Bare solder joints under a controller board must never touch the metal below them, nor may clippings fall through to the battery. Two metal blocks with flat tops carry the board on soft pads; from the robot's middle, these tops reach from x = 15 to 54 mm on either side and from y = -17.5 to 17.5 mm, with open space between them. The board covers x = -44 to 53 and y = -10 to 23.5, but ends at y = 13 where x is below -21 and starts at y = -2 where x is above 40; its underside is 3.5 mm above the tops, and its joints hang down 1.2 mm. The layer lies between blocks and pads, and passes on a pull of 40 N. It stays indoors and dry, at 12 V; one a year.

At 12 V any dry, unbroken sheet of paper or plastic insulates. I use 0.5 mm card: it glues well to metal, gives the pads a flat face, and bridges the 30 mm gap between the blocks.

The sheet runs from x = -47 to 53.4 and from y = -12 to 24, a little beyond the board in front and on the left. Its left rear part ends at y = 20, as the board is shorter there.

The right edge and the rear one at y = 24 are turned up by 60 degrees over a form with a 1 mm radius. They rise to 4.9 mm, past the board's underside, and screen the slot below it from the side, where loose strands could get in. The rear fold also stiffens the 6.5 mm that overhang the blocks. Where the two folds would meet, the corner is cut off by 1 mm so that the card doesn't tear there; the edges themselves lean outward and move apart.

CAD program (CadQuery, mm):

```python
"""Card."""

import math

import cadquery as cq

card_t, card_left, card_front, card_step_x, card_left_rear = 0.5, -47, -12, -19, 20
card_right, card_rear = 53.4, 24  # where the lips start to rise
lip_l, lip_angle, lip_r, lip_relief = 4.5, 60, 1, 1


def bend_point(radius, angle):
    a = math.radians(angle)
    return radius * math.sin(a), lip_r + card_t - radius * math.cos(a)


def lip_section(plane, origin):
    """A turned-up edge of the card, which rises from the origin toward local +x."""
    return (
        cq.Workplane(plane, origin=origin)
        .moveTo(0, 0)
        .threePointArc(bend_point(lip_r + card_t, lip_angle / 2), bend_point(lip_r + card_t, lip_angle))
        .polarLine(lip_l, lip_angle)
        .polarLine(card_t, lip_angle + 90)
        .lineTo(*bend_point(lip_r, lip_angle))
        .threePointArc(bend_point(lip_r, lip_angle / 2), (0, card_t))
        .close()
    )


card = (
    cq.Workplane("XY")
    .polyline([
        (card_left, card_front),
        (card_right, card_front),
        (card_right, card_rear - lip_relief),
        (card_right - lip_relief, card_rear),
        (card_step_x, card_rear),
        (card_step_x - card_rear + card_left_rear, card_left_rear),
        (card_left, card_left_rear),
    ])
    .close()
    .extrude(card_t)
)
right_lip = lip_section("XZ", (card_right, card_front, 0)).extrude(-(card_rear - lip_relief - card_front))
rear_lip = lip_section("YZ", (card_step_x, card_rear, 0)).extrude(card_right - lip_relief - card_step_x)

result = card.union(right_lip).union(rear_lip)
```
